Under a rover's roof, one sliding bar moves the two jaws that clamp an aircraft's skid. Heights are from the roof's top face, widths from the clamp's middle. The bar rides 60 mm on two rail carriages, tops at −49 mm, centred at ±56 mm, each with four M3 threads 10 mm apart along the travel and 15 mm across. A lead screw at height −33 mm drives it through a flanged nut with a 10.2 mm body and two M3 screws on a 16 mm circle. The jaws stand at ±106 mm on 24 mm wide cover strips whose undersides are at −16.2 mm; each is held from below by two M4 screws 11 mm apart along the travel. Gutters lie under the jaws, from 90 to 134 mm out, with rims at −28 mm. The screw pushes with up to 200 N, and the skid meets the jaws at +15 mm. Damp air reaches it. Yearly need: 100.

The bar has to be tall in the middle, from the carriages at −49 mm up to the strips at −16.2 mm, but thin at the ends, where it passes over the gutters. I mill it from 6061 as a T-shaped profile 20 mm thick and 236 mm long, and leave it bare, as 6061 stands damp air.

The ears are 8.8 mm thick, with their undersides at −25 mm, 3 mm above the gutter rims. If one jaw jams and takes all 200 N, the ear bends over 36 mm: 7.2 N m on 587 mm³ is about 12 MPa, plus some 18 MPa of shear from the skid's height.

The middle is 140 mm wide, enough for both carriages. Their M3 screws go down through counterbores that leave 7 mm of metal, so short screws serve. The nut's body sits in a 10.5 mm hole, with two M3 threads beside it. Two 26 × 22 mm windows between nut and carriages take out weight where little force runs.

The model, in CadQuery:

```python
"""Crossbar."""

import math
import cadquery as cq

PITCH = {3: 0.5, 4: 0.7, 5: 0.8, 6: 1, 8: 1.25}
CLEAR = {3: 3.4, 4: 4.5, 5: 5.5, 6: 6.6, 8: 9}
WIPER_ROOM = 4.2
SLOT_COLLAR_T = 5


def circle_of(d, count, start=0):
    return [(d / 2 * math.cos(a), d / 2 * math.sin(a)) for a in (math.radians(start + 360 * k / count) for k in range(count))]


def four(x, y, about=(0, 0)):
    return [(about[0] + i * x, about[1] + j * y) for i in (1, -1) for j in (1, -1)]


ROOF_T = 4
CLAMP_Y = 106
JAW_X = -22
JAW_FOOT = -ROOF_T - SLOT_COLLAR_T - WIPER_ROOM
SHUTTER_W = 24
SHUTTER_T = 3
BAR_TOP, BAR_EAR = JAW_FOOT - SHUTTER_T, -25
SCREW_Z = -33
DOCK_FLOOR = -59
GUIDE_RAIL_Y = 56
CARRIAGE_SCREWS = four(5, 7.5)
NUT_SCREWS = circle_of(16, 2)
JAW_SCREWS = [(JAW_X - 5.5, 0), (JAW_X + 5.5, 0)]


def tapped(body, spots, size, depth):
    """Blind threads, with the tap drill three pitches deeper."""
    drill = round(size - PITCH[size] + 0.01, 1)
    return body.pushPoints(spots).cboreHole(drill, size, depth, depth + 3 * PITCH[size])


def shifted(spots, by):
    return [(x + by[0], y + by[1]) for x, y in spots]


def at_both_jaws(spots):
    return shifted(spots, (0, -CLAMP_Y)) + shifted(spots, (0, CLAMP_Y))


low, end = DOCK_FLOOR + 10, CLAMP_Y + SHUTTER_W / 2
foot = GUIDE_RAIL_Y + 14
side = [(foot, low), (foot, BAR_EAR), (end, BAR_EAR), (end, BAR_TOP)]
face = cq.Workplane("YZ", origin=(10, 0, SCREW_Z))
top = cq.Workplane("XY", origin=(0, 0, BAR_TOP))
carriages = [s for y in (-GUIDE_RAIL_Y, GUIDE_RAIL_Y) for s in shifted(CARRIAGE_SCREWS, (0, y))]

windows = (
    cq.Workplane("YZ")
    .pushPoints([(-29, SCREW_Z), (29, SCREW_Z)])
    .rect(26, 22)
    .extrude(10, both=True)
    .edges("|X")
    .fillet(6)
)
bar = (
    cq.Workplane("YZ")
    .polyline(side + [(-y, z) for y, z in side[::-1]])
    .close()
    .extrude(10, both=True)
    .edges("|X")
    .edges(cq.selectors.BoxSelector((-11, -foot - 1, BAR_EAR - 1), (11, foot + 1, BAR_EAR + 1)))
    .fillet(6)
    .cut(windows)
)
bar = bar.copyWorkplane(face).hole(10.5, 20)
bar = tapped(bar.copyWorkplane(face), NUT_SCREWS, 3, 8)
bar = (
    bar.copyWorkplane(top)
    .pushPoints(shifted(at_both_jaws(JAW_SCREWS), (-JAW_X, 0)))
    .hole(CLEAR[4], BAR_TOP - BAR_EAR)
    .copyWorkplane(top)
    .pushPoints(carriages)
    .cboreHole(CLEAR[3], 6.5, BAR_TOP - low - 7, BAR_TOP - low)
)

result = bar
```
